At each end of a walking robot, the hip hangs under a 4.76 mm deck, and its drive link tries to bend that deck; this piece spreads the pull towards two long spars. Measured across the deck's top from the centreline, two M6 screws at ±18 mm come down through the piece and the deck into the hip mount, and the spars' inner faces stand at ±60 mm. The link loads the two screws together with up to 3.9 kN, in either direction, reversing at every sideways step; the yearly need is twenty.

The load enters at ±18 mm and should leave close to the spars, so the piece is a short beam across the deck. It is 116 mm long, which leaves 2 mm to each spar, and M5 screws from below hold it at ±52 mm.

I cut the outline by laser from 12.7 mm 6061-T6 and then drill and tap across the plate. The beam is 44 mm high over the M6 screws and slopes to 12 mm at its ends, where the bending moment is small.

Each M6 screw carries 1.95 kN with a 34 mm arm to the outer screw: 66 Nm. The weakest section is at its 6.6 mm hole, where 6.1 mm of width remains: 66,300 / (6.1 × 44² / 6) = 34 MPa. The edge of the hole raises the stress about 2.1 times, to 71 MPa. The load reverses, and 6061-T6 endures only about 97 MPa of that for long, which is what sets the height: a beam 24 mm high would see 113 MPa, less than half the alloy's yield, but 240 MPa at the hole's edge, and would crack there in time. The M6 screws are 60 mm long, so that 11 mm of each reaches into the hip mount. A 22 × 12 mm slot lightens the middle, where the stress is lower.

CAD program (build123d, mm):

```python
"""Hip bridge. Takes the pull of an end link from the hip mount's inner screws to the spars."""

from build123d import *

CLEAR = {3: 3.4, 4: 4.5, 5: 5.5, 6: 6.6}
MOUNT_W = 48
MOUNT_SCREWS = [(x, z) for x in (-18, 18) for z in (68, 112)]
BRIDGE, BRIDGE_SCREWS = (116, 44, 12.7), (-52, 52)  # the height keeps the M6 holes' edges from cracking under the reversing load
BRIDGE_END, BRIDGE_SLOT = 12, (22, 12)  # height at the ends; length and height of the slot
DOWN = (Align.CENTER, Align.CENTER, Align.MAX)


def polygon(points):
    face = Face(Wire.make_polygon(points))
    return face if face.normal_at().Z > 0 else Face(Wire.make_polygon(points[::-1]))


def drill(spots, d, plane=Plane.XY, depth=None):
    """Holes into the piece that is being built, against the plane's normal; without a depth they go right through."""
    with Locations(plane), Locations(*spots):
        Cylinder(d / 2, depth or 600, align=DOWN if depth else Align.CENTER, mode=Mode.SUBTRACT)


length, height, t = BRIDGE
with BuildPart() as bridge:
    with BuildSketch():
        add(polygon([(s * x, y) for s in (1, -1) for x, y in [(length / 2, 0), (length / 2, BRIDGE_END), (MOUNT_W / 2, height)][::s]]))
        with Locations((0, height / 2)):
            SlotOverall(*BRIDGE_SLOT, mode=Mode.SUBTRACT)
    extrude(amount=t / 2, both=True)
    drill([(x, 0) for x, _ in MOUNT_SCREWS[1::2]], CLEAR[6], Plane.XZ)
    drill([(x, 0) for x in BRIDGE_SCREWS], 5, Plane.XZ)

result = bridge.part
```
